In a solar toy car this gear takes the motor's torque to the driven axle, at 4.5 to 1. It runs dry and open.

Datum: the end face of a fixed stop on the chassis, measured along the axle away from the motor.
- The pinion has 12 teeth, module 0.5, 20°, shifted out by 0.3 module and thinned by 0.06 mm. Its teeth reach at least from -1 to 6.5 mm.
- Shaft centres are 16.475 to 16.725 mm apart. Total backlash should be about 0.2 mm.
- The axle is 2 mm steel and is pushed in by hand from the side away from the stop. It floats 0.5 mm either way, and at one end of that float the gear should touch the stop.
- The chassis slot runs from 0 to 8 mm. The floor is 17 mm below the axle.
- Torque is 1.8 mN m, up to 60 °C.
- 200,000 a year.

Twelve teeth at 4.5 to 1 ask for 54, which puts the centres at 16.5 mm. The teeth are shifted in by 0.3 module to match the pinion and thinned by 0.14 mm, which completes the backlash. The tip circle is 27.7 mm and clears the floor by 3.1 mm.

Tooth load is 1.8 / 13.5 = 0.13 N, so a 1.5 mm face is plenty. Through the whole float it stays between 3.5 and 6 mm from the stop, inside the pinion's length.

A 5 mm hub brings the total length to 5 mm and rests on the stop at one end of the float, so assembly sets the gear's place. The bore guides the axle at 2.1 mm and grips only on the last 1.2 mm, at 1.94. That land lies at the hub's far end, away from the teeth, so its 3 % stretch doesn't distort them.

Moulded acetal runs dry. Feeding it all round the hub's end keeps it round and free of weld lines.

CAD program (CadQuery, mm):

```python
"""Spur gear. z = 0 is its toothed end, 5.5 mm from the stop at mid-float, and z runs toward the stop."""

from math import acos, cos, degrees, pi, radians, sin, tan
import cadquery as cq

DRAFT = 1
GEAR_SLOT_W = 8
BORE_D = 2.1
GEAR_GRIP_D = 1.94  # 0.06 tight in gear and pinion
GRIP_RAMP = 0.3
LEAD_IN = 0.3
AXLE_FLOAT = 0.5  # either way
MODULE = 0.5
PRESSURE_ANGLE = 20
DEDENDUM = 1.5 * MODULE  # deep, for the scatter of motor, chassis and teeth
PROFILE_SHIFT = 0.3  # out on the pinion and in on the gear, so that 12 teeth need no undercut
GEAR_THINNING = 0.14
GEAR_TEETH = 54
GEAR_W = 1.5
GEAR_Y = 0  # the teeth's face toward the motor, from the middle of the chassis slot; the axle's float moves it 0.5 either way, all within the pinion's teeth
GEAR_HUB_D = 5
GEAR_HUB_L = GEAR_Y + GEAR_W + GEAR_SLOT_W / 2 - AXLE_FLOAT  # meets the stop at one end of the float
GEAR_GRIP_L = 1.2


def polar(radius, angle):
    return radius * cos(radians(angle)), radius * sin(radians(angle))


def shaft_bore(depth, grip_d, grip_l):
    """The room for a 2 mm shaft, from z = 0 up: a lead-in, a guide, and a ramp onto the land that grips."""
    r, land = BORE_D / 2, depth - grip_l
    return (
        cq.Workplane("XZ")
        .polyline([(0, 0), (r + LEAD_IN, 0), (r, LEAD_IN), (r, land - GRIP_RAMP), (grip_d / 2, land), (grip_d / 2, depth), (0, depth)])
        .close()
        .revolve(360, (0, 0, 0), (0, 1, 0))
    )


def gear_outline(teeth, shift, thinning):
    """Involute teeth; the first points along x."""
    pitch_r = MODULE * teeth / 2
    base_r, tip_r, root_r = pitch_r * cos(radians(PRESSURE_ANGLE)), pitch_r + (1 + shift) * MODULE, pitch_r + shift * MODULE - DEDENDUM
    thickness = MODULE * (pi / 2 + 2 * shift * tan(radians(PRESSURE_ANGLE))) - thinning

    def involute(radius):
        angle = acos(min(base_r / radius, 1))
        return tan(angle) - angle

    def half_tooth(radius):
        return degrees(thickness / (2 * pitch_r) + involute(pitch_r) - involute(radius))

    start_r, pitch = max(base_r, root_r), 360 / teeth
    radii = [start_r + (tip_r - start_r) * (k / 4) ** 1.5 for k in range(5)]
    outline = cq.Workplane("XY").moveTo(*polar(root_r, -half_tooth(root_r)))
    for middle in (k * pitch for k in range(teeth)):
        rising = [polar(radius, middle - half_tooth(radius)) for radius in radii]
        falling = [polar(radius, middle + half_tooth(radius)) for radius in reversed(radii)]
        if root_r < base_r:
            outline = outline.lineTo(*rising[0])
        outline = (
            outline.spline(rising[1:], includeCurrent=True)
            .threePointArc(polar(tip_r, middle), falling[0])
            .spline(falling[1:], includeCurrent=True)
        )
        if root_r < base_r:
            outline = outline.lineTo(*polar(root_r, middle + half_tooth(root_r)))
        outline = outline.threePointArc(polar(root_r, middle + pitch / 2), polar(root_r, middle + pitch - half_tooth(root_r)))
    return outline.close()


result = (
    gear_outline(GEAR_TEETH, -PROFILE_SHIFT, GEAR_THINNING)
    .extrude(GEAR_W)
    .union(cq.Workplane("XY", origin=(0, 0, GEAR_W)).circle(GEAR_HUB_D / 2).extrude(GEAR_HUB_L - GEAR_W, taper=DRAFT))
    .cut(shaft_bore(GEAR_HUB_L, GEAR_GRIP_D, GEAR_GRIP_L))
)
```
